Wanted: the bladed wheel of a 92 mm axial fan that moves at least 40 l/s in free air at 5,500 rpm. Air flows towards z = 0, the fan's outlet face. The wheel turns anticlockwise, seen from the inlet.

It is fixed on a steel cup, 46 mm outside with 3.7 mm corner radii, open rim at z = 13 and flat face at z = 34. In the middle of the face a dome, 19 mm wide at its foot, rises to z = 35.3. The cup has five 2.5 mm holes at radius 17. A ring magnet, 39 to 43.85 mm in diameter, is pushed into the cup later and needs a stop at z = 29. A staked bush in the middle ends at z = 35.8 and must stay reachable.

The duct's radius is 44.3 mm, widening into a flare from z = 32. Fixed vanes and a motor base of radius 25 end at z = 11.5. The guard's wires begin at z = 40.3; stay 3 mm away.

The rotor will be balanced by adding weight. Air to 70 °C, V-0, 60,000 a year.

I mould the wheel straight over the cup, in 30% glass-filled PBT, V-0, so no joint has to be made. The plastic runs through the five holes as studs, which key it. Inside the cup their heads widen into ribs that end at z = 29 and stop the magnet.

The hub is 50 mm across, in line with the motor base, and its face is at z = 36, 4.3 mm from the guard. A 20 mm eye leaves the bush open.

There are five blades, at about 35° at the hub and 30° at the tip, where the air comes in flatter. Each spans about 44° of its 72°, so they don't overlap along the axis and two mould halves form them. Tip radius 43.3 leaves 1 mm to the duct. At 25 m/s the pull in the blades is only about ρu² = 1 MPa.

Fifteen pockets in the face, 2.6 mm wide and 1.2 mm deep, take balancing putty.

The model, in CadQuery:

```python
"""Impeller. Moulded over the rotor cup, and keyed to it by a stud for each blade."""

from math import radians, tan
import cadquery as cq

DRAFT = 0.7
SHUT_OFF = 4
BLADES, BLADE_ROWS = 5, [(20, (4, 26), (-10, 15.5), -1.2), (46, (24.5, 38.5), (-14.5, 15.5), -2.2)]
BLADE_EDGE = (0, 0.5)
BLADE_BELLY = (0, 1.1)
HUB_R, HUB_RIM_Z, HUB_FACE_Z, HUB_EDGE_R, HUB_EYE_D, TIP_R, TIP_CORNER_R = 25, 12.5, 36, 3, 20, 43.3, 2
BALANCE_HOLES = 15
BALANCE_R = 19.2
BALANCE_D = 2.6
BALANCE_DEPTH = 1.2
DOME_FOOT_R = 9.5
DOME_TOP_R = 6.3
DOME_Z = 35.3
CUP_D, CUP_BORE, CUP_T, CUP_RIM_Z, CUP_FACE_Z, CUP_CORNER_R = 46, 44, 0.91, 13, 34, 3.7
STUD_R, STUD_D, STUD_RIB_R, STUD_RIB_T = 17, 2.5, 14, 2
MAGNET_BORE = 39
MAGNET_H = 16


def lean(height, angle=DRAFT):
    return height * tan(radians(angle))


def turned(*outline, rounded=(), radius=0):
    """The solid that an outline of (r, z) sweeps about the axis; the corners with the listed numbers are rounded."""
    section = cq.Sketch().polygon([*outline, outline[0]])
    for k in rounded:
        corner = cq.selectors.NearestToPointSelector((*outline[k], 0))
        section = section.vertices(corner).fillet(radius).reset()
    return cq.Workplane("XZ").placeSketch(section).revolve(360, (0, 0, 0), (0, 1, 0))


def cone(r0, z0, r1, z1, edge_r=0):
    return turned((0, z0), (r0, z0), (r1, z1), (0, z1), rounded=[2] if edge_r else [], radius=edge_r)


def around(shape, count):
    return cq.Workplane("XY").newObject(
        [shape.rotate((0, 0, 0), (0, 0, 1), 360 * k / count).val() for k in range(count)]
    )


def camber_line(lead, trail, camber):
    a, b = cq.Vector(*lead), cq.Vector(*trail)
    along = (b - a).normalized()
    return a, (a + b) * 0.5 + cq.Vector(-along.y, along.x) * camber, b


def wing(rows, edge, belly):
    """A blade."""
    edge, belly = cq.Vector(*edge), cq.Vector(*belly)
    sections = []
    for x, *line in rows:
        a, m, b = camber_line(*line)
        start, end = a + edge, b - edge
        sections.append(
            cq.Workplane("YZ", origin=(x, 0, 0))
            .moveTo(start.x, start.y)
            .threePointArc(m + belly, b + edge)
            .lineTo(end.x, end.y)
            .threePointArc(m - belly, a - edge)
            .close()
            .val()
        )
    return cq.Workplane(obj=cq.Solid.makeLoft(sections, True))


def lee(rows, level, shelf):
    """The wedge between a wing and the mould's parting level. The hub takes its draft the other way in it."""
    sections = []
    for x, *line in rows:
        a, m, b = camber_line(*line)
        way = 1 if b.x > a.x else -1
        foot_a, foot_b = [
            (p.x + side * (shelf + lean(abs(p.y - level), SHUT_OFF)), level) for p, side in ((a, -way), (b, way))
        ]
        sections.append(
            cq.Workplane("YZ", origin=(x, 0, 0))
            .moveTo(a.x, a.y)
            .threePointArc(m, b)
            .polyline(
                [(b.x + way * shelf, b.y), foot_b, foot_a, (a.x - way * shelf, a.y)],
                includeCurrent=True,
            )
            .close()
            .val()
        )
    return cq.Workplane(obj=cq.Solid.makeLoft(sections, True))


def stud_rib():
    """The head of a stud inside the rotor cup, drawn out to a rib on which the magnet seats"""
    inside, seat_z = CUP_FACE_Z - CUP_T / 2, CUP_RIM_Z + MAGNET_H
    below_seat = (
        cq.Workplane(cq.Plane(origin=(MAGNET_BORE / 2, 0, seat_z), normal=(1, 0, 2)))
        .rect(CUP_D, CUP_D)
        .extrude(-CUP_D)
    )
    stud = cq.Workplane("XY", origin=(STUD_R, 0, CUP_FACE_Z - CUP_T)).circle(STUD_D / 2).extrude(CUP_T)
    return (
        cq.Workplane("XY", origin=((CUP_D / 2 + STUD_RIB_R) / 2, 0, inside))
        .rect(CUP_D / 2 - STUD_RIB_R, STUD_RIB_T)
        .extrude(seat_z - inside, taper=1)
        .cut(below_seat)
        .intersect(cup_room())
        .union(stud)
    )


def cup_form(rim_z):
    """The rotor cup's outside, as a solid."""
    return turned((0, rim_z), (CUP_D / 2, rim_z), (CUP_D / 2, CUP_FACE_Z), (DOME_FOOT_R, CUP_FACE_Z), (DOME_TOP_R, DOME_Z), (0, DOME_Z),
                  rounded=(2, 3, 4), radius=CUP_CORNER_R)


def cup_room():
    """The rotor cup's inside below the dome, as a solid.

    Its wall thickens in the draw, and is sized inside and outside by punch and die."""
    drawn_r = CUP_D / 2 - CUP_T
    drawn = cone(drawn_r, CUP_RIM_Z, drawn_r, CUP_FACE_Z - CUP_T, CUP_CORNER_R - CUP_T)
    return drawn.intersect(cone(CUP_BORE / 2, CUP_RIM_Z, CUP_BORE / 2, CUP_FACE_Z))


draft = lean(HUB_FACE_Z - HUB_RIM_Z)
hub = cone(HUB_R, HUB_RIM_Z, HUB_R - draft, HUB_FACE_Z, HUB_EDGE_R)
pads = around(
    lee(BLADE_ROWS, HUB_RIM_Z - 1, 0.4).intersect(
        cone(HUB_R + 0.05, HUB_RIM_Z, HUB_R + 0.05 + draft, HUB_FACE_Z)
    ),
    BLADES,
)
blades = around(
    wing(BLADE_ROWS, BLADE_EDGE, BLADE_BELLY).intersect(
        cone(TIP_R, HUB_RIM_Z, TIP_R, HUB_FACE_Z - 0.3, TIP_CORNER_R)
    ),
    BLADES,
)
cup_seat, studs = cup_form(HUB_RIM_Z), around(stud_rib(), BLADES)

hub_face = cq.Workplane("XY", origin=(0, 0, HUB_FACE_Z))
eye = hub_face.circle(HUB_EYE_D / 2).extrude(CUP_FACE_Z - HUB_FACE_Z, taper=3)

# pockets for balancing putty
pockets = (
    cq.Workplane("XY", origin=(0, 0, HUB_FACE_Z))
    .polarArray(BALANCE_R, 180 / BALANCE_HOLES, 360, BALANCE_HOLES)
    .circle(BALANCE_D / 2)
    .extrude(-BALANCE_DEPTH, taper=3)
)

impeller = hub.union(pads).union(blades).cut(cup_seat).union(studs).cut(eye).cut(pockets)

result = impeller
```
